A worm reducer drives a stirrer through the plate that spans a chocolate tank. This piece carries the reducer above the plate and keeps its oil out of the tank.

Datum: top of the plate, on the shaft's axis.

- Welded to the plate round a 48 mm hole; a 45 mm shaft passes through.
- Reducer: spigot 110 mm diameter, 3.5 mm long; four M10 threads on a 130 mm circle. Its 50 mm hollow shaft projects 5 mm below the face.
- M10 × 30 bolts with 2 mm washers and 6.4 mm heads go in from below.
- Holds a 45 × 62 × 8 mm shaft seal. A rubber disc, 74 × 3 mm, turns above it and throws off leaked oil, which must run out onto the plate.
- The reducer's face may be up to 70 mm high.
- Load: about 1,000 N down, 1,000 N m at a stall.
- 120 a year.

Bolting from below sets the height. A bolt with its head is 36.4 mm long, so the piece is 54 mm tall with a 12 mm top flange, which leaves 42 mm underneath. The 100 mm waist keeps clear of the bolt heads on their 130 mm circle.

Inside is an 80 mm well with room for the rubber disc, and in its floor a 62 mm seat for the seal. Four 16 mm weep holes start 3 mm below the well's floor, so oil drains outward before it stands over the seal.

The seat and the 110.05 mm recess for the reducer are turned in one chucking, which keeps seal and shaft in line. The material is 304 bar, to weld to a stainless plate. With a 10 mm wall round the well, a stall gives only about 8 MPa in shear, 1,000 N m / (2 × π × 45² × 10), before allowing for the holes.

The model, in CadQuery:

```python
"""Pedestal. A lantern: its well drains below the top of the seal."""

import cadquery as cq

BOLT_BEARINGS = range(45, 360, 90)
PEDESTAL_D, PEDESTAL_H, PEDESTAL_T, WAIST_D, PEDESTAL_BORE, RECESS_D, RECESS_H = 160, 54, 12, 100, 48, 110.05, 4
SEAL_D = 62
SEAL_H = 8
WELL_D = 80
WELL_Z = 16
WEEP_D, WEEP_Z, WEEP_DEEP, WEEP_BEARINGS = 16, 21, 14, range(0, 360, 90)  # oil from the slinger runs out here, onto the bridge
GEAR_PCD = 130

pedestal = (
    cq.Workplane("XY")
    .circle(WAIST_D / 2)
    .extrude(PEDESTAL_H)
    .faces(">Z").workplane()
    .circle(PEDESTAL_D / 2)
    .extrude(-PEDESTAL_T)
    .faces(">Z").workplane()
    .hole(RECESS_D, RECESS_H)
    .faces(">Z").workplane()
    .hole(WELL_D, PEDESTAL_H - WELL_Z)
    .faces(">Z").workplane()
    .hole(SEAL_D, PEDESTAL_H - WELL_Z + SEAL_H)
)

pedestal = (
    pedestal
    .edges("%CIRCLE").edges(cq.selectors.RadiusNthSelector(0)).edges(">Z")
    .chamfer(1)  # leads the seal in
    .edges("%CIRCLE").edges(cq.selectors.RadiusNthSelector(-1))
    .chamfer(1)
    .faces(">Z").workplane()
    .hole(PEDESTAL_BORE)
    .faces(">Z").workplane()
    .polarArray(GEAR_PCD / 2, BOLT_BEARINGS.start, 360, len(BOLT_BEARINGS))
    .hole(11)
)

weep = (
    cq.Workplane("XZ", origin=(WAIST_D / 2, 0, WEEP_Z))
    .polyline([(0, 0), (0, WEEP_D / 2), (-WEEP_DEEP, WEEP_D / 2), (-WEEP_DEEP - 0.3 * WEEP_D, 0)])
    .close()
    .revolve(360, (0, 0), (1, 0))
)
for bearing in WEEP_BEARINGS:
    pedestal = pedestal.cut(weep.rotate((0, 0, 0), (0, 0, 1), bearing))  # drilled

result = pedestal
```
